We need the outer half of a prosthetic finger's first link, 20 a year. Measure from the centre of the face where it meets the inner half, along the finger.

The inner half's face is 18 mm across. Two 2 mm dowels stand 3 mm out of it, 4 mm either side of centre in the hinge pin's direction. Two line channels cross it, one 4.4 mm to the palm side on the index finger and 4.6 mm on the ring finger, the other 3.6 mm to the back.

The next link hinges 19 mm out on a 3 mm pin, 15 mm long. Its tongue is 8 mm thick, round to 6.6 mm from the pin on the palm side, and flat on the back at 6.8 mm. On both sides of the tongue its shoulders stand 6.9 mm beyond the pin. It swings 85° palmward from straight and must stop at straight. The finger is 16 mm across there. The 0.8 mm lines pass the pin at 3.3 mm (palm side, up to 95 N) and 2.9 mm (back).

A knock on the fingertip puts 2.65 N m backward on this hinge. On one finger a shield is glued to the back.

The knock governs. The piece is printed solid in ABS, lying down, so that its layers run along the fork's cheeks and are not pulled apart when the hinge is bent back.

The fork's gap is 8.6 mm, 0.3 mm clear on each side of the tongue. Its floor lies 6.9 mm from the pin, where the tongue's flat back lands at straight. It lands first toward the finger's back, about 7 mm behind the pin, and pushes along the finger, so 2.65 N m loads the pin with 380 N. The pin sits in 2 x 3.2 mm of cheek, so the holes bear 380 / (3 x 6.4) = 20 MPa, where ABS yields at about 40 MPa. They are drilled to 3.1 mm for a glued pin.

The palm-side line runs in a 2.4 mm slot and leaves over a 3.5 mm radius, so it does not saw into an edge as the joint bends. At the glued seam the slot's outer wall starts 5.8 mm from centre, which suits both fingers. The ring finger's line reaches out to 5.7 mm there; a wall set for the index finger alone would start at 5.5 mm, and the line would rub on its edge. The line on the back has a straight 2.2 mm channel. Dowel holes are 2.3 mm, loose enough for glue. The body tapers from 18 to 16 mm, and a fine groove outlines a panel on the palm side.

CAD program (CadQuery, mm):

```python
"""Finger first head."""

import math
import cadquery as cq

HINGE_D, TONGUE, REACH, FLEX, CLOSE, OPENING = 16, 8, 6.6, 85, 3.3, 2.9  # link diameter, tongue width, nose beyond the pin, travel, the two lines' levers
INNER_REACH, INNER_OPENING = 7.4, 4.2  # the same at the link's inner pin
LINK = 38  # pin to pin
SEAM_D = 18  # diameter at the seam
FIRST_HEAD = 19  # from the first link's seam to its outer pin
PLAY = 0.3
SEAM_EDGE = 0.3
CHEEK_SWING = 0.7
CHEEK_EDGE = 0.7
FORK_HOLE = 3.1
LAND, LAND_RISE = 0.6, 0.2  # each heel stops its hinge at straight on a flat land, from this share of its reach outward; 50 N back on a tip gives 12 MPa along a fork's layers
LINE_D, CHANNEL_D, LINE_SLOT, LIP_R = 0.8, 2.2, 2.4, 3.5  # tendon, its channel, the width of the closing line's passage, a channel's rounded mouth
SEAM_WALL = 5.8  # where the closing line's outer wall starts at the seam; the line reaches out to 5.4 there on the index finger, 5.7 on the ring finger
DOWEL_L = 6
DOWEL_HOLE = 2.3
DOWEL_X = 4
KEY_W, KEY_L, KEY_LINE = 7, 6.5, 0.4  # the outline of the key on a first link's palm side, from the seam


def nose_waste():
    """What comes off round a fork's cheeks: square on the back, where a land stops the hinge at straight, and round on the palm side."""
    far, swing, land = HINGE_D, HINGE_D / 2 + CHEEK_SWING, REACH + LAND_RISE
    mitre = math.tan(math.radians(FLEX / 2 + 2))
    heel = (-math.sqrt(swing ** 2 - land ** 2), land)
    half_turn = math.atan2(land, -heel[0]) / 2
    return (
        cq.Workplane("YZ")
        .moveTo(REACH, 0)
        .lineTo(REACH, -REACH * mitre)
        .lineTo(far, -far * mitre)
        .lineTo(far, far)
        .lineTo(-far, far)
        .lineTo(-far, 0)
        .lineTo(-swing, 0)
        .threePointArc((-swing * math.cos(half_turn), swing * math.sin(half_turn)), heel)
        .lineTo(-LAND * REACH, land)
        .lineTo(LAND_RISE - LAND * REACH, REACH)
        .lineTo(0, REACH)
        .threePointArc((REACH * math.sqrt(0.5), REACH * math.sqrt(0.5)), (REACH, 0))
        .close()
        .extrude(HINGE_D, both=True)
    )


def lip_centre():
    """The closing line bends over a round lip at each mouth. In a fork it lies deep enough for half the hinge's travel."""
    y, floor, leave = CLOSE + LINE_D / 2 + LIP_R, REACH + PLAY, math.radians(FLEX / 2 + 2)
    return cq.Vector(y, -max(floor, (y - LIP_R * math.cos(leave)) * math.tan(leave)) - LIP_R * math.sin(leave))


def closing_way(centre, start):
    """The closing line's passage, whose outer wall runs from start onto its lip without a step."""
    run = centre - start
    angle = math.atan2(run.y, run.x) + math.asin(LIP_R / run.Length)
    head = cq.Vector(math.cos(angle), math.sin(angle))
    across = cq.Vector(-head.y, head.x)
    touch = centre + across * LIP_R
    inner, top, far = start - cq.Vector(CHANNEL_D, 0), centre + cq.Vector(0, LIP_R), HINGE_D
    past = inner + head * ((-REACH - inner.y) / head.y)
    lip_middle = centre + (across + cq.Vector(0, 1)).normalized() * LIP_R
    return (
        cq.Workplane("YZ")
        .moveTo(top.x, top.y)
        .lineTo(far, top.y)
        .lineTo(far, far)
        .lineTo(past.x, far)
        .lineTo(past.x, past.y)
        .lineTo(inner.x, inner.y)
        .lineTo(start.x, start.y)
        .lineTo(touch.x, touch.y)
        .threePointArc((lip_middle.x, lip_middle.y), (top.x, top.y))
        .close()
        .extrude(LINE_SLOT / 2, both=True)
    )


def link_body(d, seam_d, edge=SEAM_EDGE, past=1):
    """Half a link in the round, from its glued seam at 0 to beyond its pin."""
    rim, seam_rim, end = d / 2, seam_d / 2, FIRST_HEAD + REACH + past
    outline = cq.Workplane("XZ").moveTo(0, 0).lineTo(seam_rim - edge, 0)
    if edge:
        outline = outline.lineTo(seam_rim, edge)
    return (
        outline.spline([(rim, FIRST_HEAD)], tangents=[(0, 1), (0, 1)], includeCurrent=True)
        .lineTo(rim, end)
        .lineTo(0, end)
        .close()
        .revolve(360, (0, 0, 0), (0, 1, 0))
    )


def seam_track():
    """Where the opening line's channel crosses the link's seam, on its straight way from mouth to mouth."""
    seam_at = LINK - FIRST_HEAD
    return -INNER_OPENING + (INNER_OPENING - OPENING) * (seam_at - INNER_REACH) / (LINK - INNER_REACH - REACH)


def key_line():
    return (
        cq.Workplane("XZ")
        .rect(KEY_W, 2 * KEY_L)
        .rect(KEY_W - 2 * KEY_LINE, 2 * (KEY_L - KEY_LINE))
        .extrude(-SEAM_D)
        .cut(link_body(HINGE_D - 2 * KEY_LINE, SEAM_D - 2 * KEY_LINE, edge=0))
    )


def link_half():
    """Half a link, standing on its seam's face."""
    pin = (0, 0, FIRST_HEAD)
    half = link_body(HINGE_D, SEAM_D).cut(key_line()).cut(nose_waste().translate(pin))

    # What comes off where the other link's nose turns
    floor = cq.Plane(origin=(0, 0, FIRST_HEAD - REACH - PLAY))
    low = (True, True, False)
    half = half.cut(cq.Workplane(floor).box(TONGUE + 2 * PLAY, 2 * HINGE_D, 2 * HINGE_D, centered=low))
    blunt = math.sqrt((HINGE_D / 2) ** 2 - (TONGUE / 2 + PLAY + CHEEK_EDGE) ** 2)
    for side in (-1, 1):
        half = half.cut(
            cq.Workplane(floor)
            .center(0, side * (blunt + HINGE_D / 2))
            .box(HINGE_D, HINGE_D, 2 * HINGE_D, centered=low)
        )

    wall = cq.Vector(SEAM_WALL, -FIRST_HEAD)
    half = half.cut(closing_way(lip_centre(), wall).translate(pin))

    start, end = cq.Vector(0, seam_track(), 0), cq.Vector(0, -OPENING, FIRST_HEAD - REACH)
    channel = (
        cq.Workplane(cq.Plane(origin=start, xDir=(1, 0, 0), normal=end - start))
        .circle(CHANNEL_D / 2)
        .extrude((end - start).Length, both=True)
    )
    half = half.cut(channel)

    dowels = (
        cq.Workplane("XY")
        .pushPoints([(-DOWEL_X, 0), (DOWEL_X, 0)])
        .circle(DOWEL_HOLE / 2)
        .extrude(DOWEL_L / 2 + 0.2)
    )
    half = half.cut(dowels)
    return half.cut(cq.Workplane("YZ", origin=pin).circle(FORK_HOLE / 2).extrude(HINGE_D, both=True))


result = link_half()
```
